Carbon arm tubes on our folding drone get knocked by tools and trailer sides near the hinge, and a guard should take the blow first. It sits on a 58 mm round tube, anywhere in the 139 mm of bare length between the hinge fitting and the next sleeve, and must stand at least 3 mm proud all round and 5 mm proud at top and bottom. It has to slide on from the tube's far end, must not scratch or corrode the carbon, and sees sun, hosing and fertiliser; 12,000 a year.

A plain ring is enough, and it should not be metal, which would need insulating from the carbon. Glass-filled nylon takes knocks and comes from the mould finished.

The ring is 19 mm long and 66 mm across at its larger end. One degree of draft takes 0.3 mm off the radius by the other end, where it still stands 3.7 mm proud. Two pads, 14 mm wide, raise the top and bottom to at least 5.6 mm.

The bore tapers from 58.6 mm to 58.2 mm. That lets the core draw, lets the ring slide along a 58 mm tube, and leaves 0.1 to 0.3 mm all round for the epoxy that fixes it. There is no screw or clamp, so the tube needs no hole.

The part in CadQuery (millimetres):

```python
"""Arm band."""

import cadquery as cq

TUBE_D = 58
BAND_L = 19

band = cq.Workplane("XY").circle(66 / 2).extrude(BAND_L, taper=1)

outline = cq.Sketch().rect(14, 5).vertices().fillet(1)
rib = (
    cq.Workplane("XY", origin=(0, 32.5, 0))
    .placeSketch(outline)
    .extrude(BAND_L, taper=1)
)
band = band.union(rib).union(rib.mirror("XZ"))

bore = cq.Workplane("XY").circle((TUBE_D + 0.6) / 2).extrude(BAND_L, taper=0.55)

result = band.cut(bore)
```
